Bring the light of a small lamp on a circuit board up to the outside of a robot's shell. Origin: the lamp's centre on the board's top face, z up, mm.

The board is 1.6 thick and has two holes of 1.6 across at y = ±4.2. Above the lamp a boss of the shell, 6 across, comes down to z = 4.5. It has a hole of 3.1 on the z axis. The line of the shell's outer surface crosses that axis at z = 10.4 and falls away toward +x at 22.8°; the light should end flush with it. Round the light a strip with a hole of 3.3 lies in a recess of the shell, its top 0.2 below that line. Nothing may touch the lamp or stand out below the board. The board is screwed up toward the shell after this piece is in place, and no other fastener is available. The robot is shaken as it works. Yearly need: 60,000.

The board and the shell's boss can trap the piece between them, so I give it a shoulder for each. A bridge stands on two legs over the lamp, with its top at z = 4.5 against the boss. The legs' feet rest on the board.

Below each foot a 1.4 mm peg enters a board hole with 0.1 mm of play all round. The pegs are 1.4 mm long and stop 0.2 mm short of the board's underside. Two pegs also keep it from turning, which matters because the rod's end is cut at 22.8° to lie flush. In line with the rod they would fit half a turn round as well, and one edge of the end would then stand 1.2 mm above the shell. So both legs with their pegs stand 0.5 mm toward +x, and I ask the board's designer to move its two holes by the same 0.5 mm. Turned round, the pegs miss the holes by 1 mm and keep the board off its seat. The bridge stays centred on the rod.

The rod is 3 mm across at the bridge and narrows slightly upward for draft, so it slips into the 3.1 mm hole. The bridge is 1.5 mm thick and 4 mm wide, and the legs stand about 6 mm apart to clear the lamp.

Clear polycarbonate, injection moulded, makes rod, bridge and pegs in one piece.

The model, in CadQuery:

```python
"""Light guide. A rod on a bridge, which stands over the lamp with a peg in each of two holes of its board."""

import math
import cadquery as cq

HEIGHT = 97
DRAFT = 0.75
CROWN_R = 237
LAMP_X, LAMP_D = 92, 3
BOARD_T = 1.6
LAMP_Z = 66.4
GUIDE_Z, GUIDE_LEGS, GUIDE_PEG = 72.5, 4.2, 1.4
GUIDE_SHIFT = 0.5  # legs, pegs and the board's holes stand this far toward +x, so the piece fits only one way round
LAMP_TOP = LAMP_Z + BOARD_T


def crown_z(x):
    return HEIGHT - CROWN_R + math.sqrt(CROWN_R**2 - x * x)


legs, deck = [(GUIDE_SHIFT, GUIDE_LEGS), (GUIDE_SHIFT, -GUIDE_LEGS)], GUIDE_Z - LAMP_TOP

bridge = cq.Workplane("XY").workplane(offset=deck - 1.5).slot2D(2 * GUIDE_LEGS + 4, 4, 90).extrude(1.5, taper=DRAFT)
posts = cq.Workplane("XY").pushPoints(legs).circle(2.4 / 2).extrude(deck - 1, taper=-DRAFT)
pegs = cq.Workplane("XY").pushPoints(legs).circle(GUIDE_PEG / 2).extrude(-(BOARD_T - 0.2))
rod = cq.Workplane("XY").workplane(offset=deck).circle(LAMP_D / 2).extrude(15 - deck, taper=0.6)

crown = cq.Plane(
    origin=(0, 0, crown_z(LAMP_X) - LAMP_TOP),
    xDir=(0, 1, 0),
    normal=(LAMP_X, 0, CROWN_R - HEIGHT + crown_z(LAMP_X)),
)
above = cq.Workplane(crown).rect(10, 10).extrude(10)

result = bridge.union(posts).union(pegs).union(rod.cut(above))
```
